A switch shaft, a hexagon 25 mm across flats, carries a lever with a 54 mm hub. Behind the hub, 8.5 mm remain to a fixed frame. A plate in that gap must keep the shaft from sliding back and carry the lever's end stops. Datum: the shaft's axis, y up.

- One plate on each side of the shaft, the same piece turned over.
- Two M8 pillars clamp it to the frame at (160, 212) and (160, -12).
- A rubber buffer on an M10 stud sits at (79.4, 121.4) and bears 390 N at rest. The stud's nut goes behind the plate, where the frame is open.
- A damper block, 36 x 16 mm at its foot, stands at (106.5, 175.7). It takes 2.9 kN, 15 mm above the plate.
- The lever is already in place when the plate goes in. It is 44 mm wide and leans 18° toward the plate. The plate arrives along the shaft and can then move 12 mm sideways.
- Gas must pass.
- Dry SF6; 1,000 a year.

The way in shapes this plate. Its nose ends 16.75 mm from the shaft's axis and so reaches 10 mm behind the hub's 27 mm radius. Held 12 mm further out, it passes the hub at 28.75 mm; then it is pushed home. The inner edge slants with the leaning lever, so the rest of the plate passes as well.

At 8 mm, it fills the 8.5 mm gap and leaves the shaft half a millimetre. The thickness also suits the damper, whose force stands off the face and tries to tip its block; the block is welded on.

Holes of 8.2 mm take the pillars and one of 10.2 mm the buffer's stud. An 80 x 90 mm window with 20 mm corners saves weight and lets gas through.

Nothing here needs stainless in dry gas, so it is laser-cut S235, zinc plated. All holes lie square to the face, so the piece can be turned over.

The model, in build123d:

```python
"""Rear plate. The origin lies 100 mm above the shaft's axis, with y up."""

from math import cos, radians, sin
from build123d import *

FORK_R, SWING = 100, 18  # the shaft lies FORK_R under the origin and swings SWING each way
SEAT_SLOT = 29.5
PLATE_W = 350
PLATE_T = 8
PILLAR_X = 160
PILLAR_Z = 112
LEVER_W = 44
BUFFER_D = 32
BUFFER_R = 140
BUFFER_HOLE = 10.2
PILLAR_HOLE = 8.2
REAR_WINDOWS = [(114, -44, 80, 90)]


def swung(u, v, angle):
    a = radians(angle)
    return u * cos(a) - v * sin(a), u * sin(a) + v * cos(a)


BUFFERS = [swung(s * (LEVER_W + BUFFER_D) / 2, BUFFER_R, -s * SWING) for s in (1, -1)]


def outline(*corners, plane=Plane.XY):
    """A polygon; a third number rounds that corner or, if it is negative, chamfers it."""
    with BuildSketch(plane) as sketch:
        Polygon(*[c[:2] for c in corners], align=None)
        for u, v, edge in (c for c in corners if len(c) == 3):
            (fillet if edge > 0 else chamfer)(sketch.vertices().sort_by_distance((u, v, 0))[0], abs(edge))
    return sketch.sketch


def mechanism_plate(blank, windows):
    with BuildPart() as p:
        with BuildSketch():
            add(blank)
            for u, v, w, h in windows:
                with Locations((u, v)):
                    RectangleRounded(w, h, 20, mode=Mode.SUBTRACT)
        extrude(amount=PLATE_T, dir=(0, 0, 1))
        with GridLocations(2 * PILLAR_X, 2 * PILLAR_Z, 2, 2):
            Hole(PILLAR_HOLE / 2)
    return p.part


w, h, nose = PLATE_W / 2, PILLAR_Z + 15, SEAT_SLOT / 2 + 2
blank = outline((w, -h, 15), (w, h, 15), (w - 28, h, 15), (94, 104, 10), (67, 25, 30), (42, 12 - FORK_R, 12), (nose, 8 - FORK_R, 3), (nose, -10 - FORK_R, 3), (w - 30, -h, 30))
with BuildPart() as p:
    add(mechanism_plate(blank, REAR_WINDOWS))
    with Locations((0, -FORK_R)), Locations(BUFFERS[0]):
        Hole(BUFFER_HOLE / 2)

result = p.part
```
